- Job: covers a filter opening in a pool robot's deck. The owner opens it with two fingers, without tools.
- Datum: pool floor under the machine's middle; x across, y toward the lid, z up, in mm.
- Surface: flush with the hull, whose side view has corners (y, z, radius) at (179.2, 150, 60), (171, 183, 50), (150, 213.5, 12), (100, 222, 300), (36, 228.5, 30), swung about an upright axis at y −340. The hull's sides stand at about x ±160, with a 6 mm shoulder.
- Opening: 0.3 outside a line from x ±113 at z 165.5 through ±130 at z 184 and ±143 at z 212 toward ±161 at z 240; inner edge at y 47.5. A ledge about 3.5 wide lies 2.55 under the surface all round, except at the hinge arms.
- Two hinge arms, 20 wide, at x ±40, on pins along x at (y, z) = (168, 150); their flats run from (y, z) = (169, 169) to (164.8, 182).
- Latching edge: a flange with its face at y 50.6 and lower edge at z 208.
- Finger recesses: outside x ±151, y 47.5 to 80. Above z 218.2 the lid's rebate runs out over them to the hull's sides, from y 47.5 to 77.8.
- Suction: up to 5 kPa inward. Sun and chlorine.
- 40,000 a year.

Suction pulls the lid onto its ledge, so it goes without a gasket, at the price of a small leak. Its shape follows the hull. It is moulded in polycarbonate, 2.5 mm thick, which leaves 0.05 mm of play in the rebate. The grade must be UV-stabilised, since plain polycarbonate yellows and turns brittle in the sun. From ledge to ledge it measures about 150 mm along the curve. As a flat strip of that width it would see 0.75 × 0.005 × 150² / 2.5² = 14 MPa; the curve helps.

Two ears reach over the finger recesses. Under the inner edge, at x ±120, two tongues 1.9 mm thick at the root catch under the flange. Their barbs slope at 45°, so a pull on the ears cams them open. They overlap the flange by about 1.9 mm, but the lid swings on its pins, so a tip draws back 56 / 119 × 2 = 0.9 mm while it rises the 2 mm to the flange's edge. Each tip thus gives way about 0.9 mm over 17 mm, a strain of 1.5 × 1.9 × 0.9 / 17², or about 1 %, which polycarbonate takes.

The hinge arms are welded to flats on the inside, between cheeks that locate them. For draft, these stand 20.6 mm apart at the foot of the flat and 20.3 mm at its top, which leaves an arm 0.3 mm of play. A slide in the mould forms the barbs.

CAD program (CadQuery, mm):

```python
"""Lid. Origin and z are those of the brief's datum, but y runs the other way: the lid lies toward -y."""

import math
import cadquery as cq

SHELL = 2.5  # the lid's thickness
DRAFT = 1  # walls, degrees
GAP = 0.3  # between mouldings
BODY_X = 162  # half width at the waist
WAIST_Z = 100  # deck meets chassis
DECK_Z = 228.5
BOW_Y = 340  # the bow's axis, behind the middle
NOSE_Y = 180
PROFILE = [(-20, 80, 0), (NOSE_Y + 0.4, 80, 0), (179.2, 150, 60), (171, 183, 50), (150, 213.5, 12), (100, 222, 300), (36, DECK_Z, 30), (-20, DECK_Z, 0)]  # y, z, radius
SHOULDER_R = 6
STRIP_Y = 47.5  # half width of the deck between the lids
LID_EDGE = [(113, 165.5, 8), (130, 184, 40), (143, 212, 10), (161, 240, 0)]  # x, z, radius
LID_GAP = 0.4
OPENING_Y = 51
EAR_Y = 75
EAR_Z = 218.5
HINGE_X, HINGE_Y, HINGE_Z = 40, 168, 150
HINGE_W = 20
HINGE_LAND = [(-1, 19), (3.2, 32)]  # where the arm is welded to the lid, inward and upward from the pin
LATCH_X, LATCH_Y, LATCH_W, LATCH_Z, BARB = 120, OPENING_Y + 0.6, 14, 208, 2.6


def lean(depth):
    """What a drafted wall gives way over a depth."""
    return abs(depth) * math.tan(math.radians(DRAFT))


def both(half):
    """The corners of a symmetric outline from those of its right half."""
    return half + [(-x, y, r) for x, y, r in half[::-1]]


def outline(plane, corners, inset=0):
    """A closed wire on a workplane through corners (x, y, radius), anticlockwise, moved inward by inset."""
    points = [cq.Vector(x, y) for x, y, _ in corners]
    for k, (here, (_, _, r)) in enumerate(zip(points, corners)):
        come = (here - points[k - 1]).normalized()
        go = (points[(k + 1) % len(points)] - here).normalized()
        turn = math.atan2(come.cross(go).z, come.dot(go))
        inward = cq.Vector(0, 0, 1).cross(come + go).normalized()
        here, side = here + inward * (inset / math.cos(turn / 2)), math.copysign(1, turn)
        r = r and max(r - side * inset, 0.4)
        reach = r * math.tan(abs(turn) / 2)
        start, end = here - come * reach, here + go * reach
        plane = plane.lineTo(start.x, start.y) if k else plane.moveTo(start.x, start.y)
        if r:
            crown = here + inward * (side * r * (1 / math.cos(turn / 2) - 1))
            plane = plane.threePointArc((crown.x, crown.y), (end.x, end.y))
    return plane.close()


def across(corners, y0, y1):
    """A front view's outline (x, z, radius), drawn along y."""
    return outline(cq.Workplane("XZ", origin=(0, y0, 0)), corners).extrude(y0 - y1)


def bowed(corners, inset=0):
    """A side view's outline (y, z, radius) swung about the bow's axis; it faces the front."""
    side = cq.Workplane(cq.Plane(origin=(0, 0, 0), xDir=(0, -1, 0), normal=(-1, 0, 0)))
    return (
        outline(side, corners, inset)
        .revolve(70, (-BOW_Y, 0), (-BOW_Y, 1))
        .rotate((0, BOW_Y, 0), (0, BOW_Y, 1), -35)
    )


def skin(inset=0):
    """The front of the body's outer shape, or what lies so far inside it."""
    back = -40  # a little behind the lid's inner edge
    half = BODY_X - inset
    return (
        bowed(PROFILE, inset)
        .intersect(cq.Workplane(origin=(0, -200, 0)).box(400, 200 + back, 300, centered=(True, False, False)))
        .intersect(across(both([(half, WAIST_Z, 0), (half - lean(140), WAIST_Z + 140, 0)]), -250, 250))
        .faces("<X or >X")
        .edges()
        .filter(lambda e: e.Center().z > WAIST_Z + 1 and e.Center().y < back - 1)
        .fillet(SHOULDER_R - inset)
    )


LATCH_FRONT = both([(LATCH_W / 2 - 1, LATCH_Z - 7, 0), (LATCH_W / 2 + 2.5, 260, 0)])


def latch_tongue():
    """A springy tongue under the lid's inner edge; its barb clicks under the deck's flange, and its back slopes at 45 degrees."""
    back, root = -LATCH_Y, LATCH_Z + 0.6
    side_view = [
        (back - 1, LATCH_Z - 6),
        (back + GAP, LATCH_Z - 6),
        (back + GAP + BARB, root - BARB - 0.7),
        (back + GAP + BARB, root - BARB),
        (back + GAP, root),
        (back, 224),
        (back - 1.9, 224),
    ]
    return (
        cq.Workplane("YZ")
        .polyline(side_view)
        .close()
        .extrude(LATCH_W, both=True)
        .intersect(across(LATCH_FRONT, -100, 0))
    )


def hinge_land():
    """The flat that a hinge arm is welded to, between two cheeks that locate it."""
    (u0, v0), (u1, v1) = HINGE_LAND
    half, low, high = HINGE_W / 2 + 0.05, HINGE_Z + v0, HINGE_Z + v1 + 8
    side_view = [
        (-HINGE_Y - 5, low),
        (-HINGE_Y + u0, low),
        (-HINGE_Y + u1, HINGE_Z + v1),
        (-HINGE_Y + u1 + 0.2, high),
        (-HINGE_Y - 5, high),
    ]
    flat = cq.Workplane("YZ").polyline(side_view).close().extrude(half + 0.5, both=True)
    return (
        cq.Workplane("YZ")
        .polyline([(y + 1.5, z) for y, z in side_view])
        .close()
        .extrude(HINGE_W, both=True)
        .intersect(across(both([(half + 1.3, low, 0), (half + 1.6, high, 0)]), -200, 0))
        .cut(across(both([(half + 0.25, low, 0), (half, high, 0)]), -200, 0))
        .union(flat)
    )


inside = skin(SHELL)
for side in (1, -1):
    inside = inside.cut(hinge_land().translate((side * HINGE_X, 0, 0)))

ears = cq.Workplane(origin=(0, -EAR_Y, EAR_Z)).box(
    340, EAR_Y - STRIP_Y - LID_GAP, 240 - EAR_Z, centered=(True, False, False)
)
extent = across(both(LID_EDGE), -200, -STRIP_Y - LID_GAP).union(ears)

lid = skin().cut(inside).intersect(extent)
for side in (1, -1):
    lid = lid.union(latch_tongue().translate((side * LATCH_X, 0, 0)))

result = lid
```
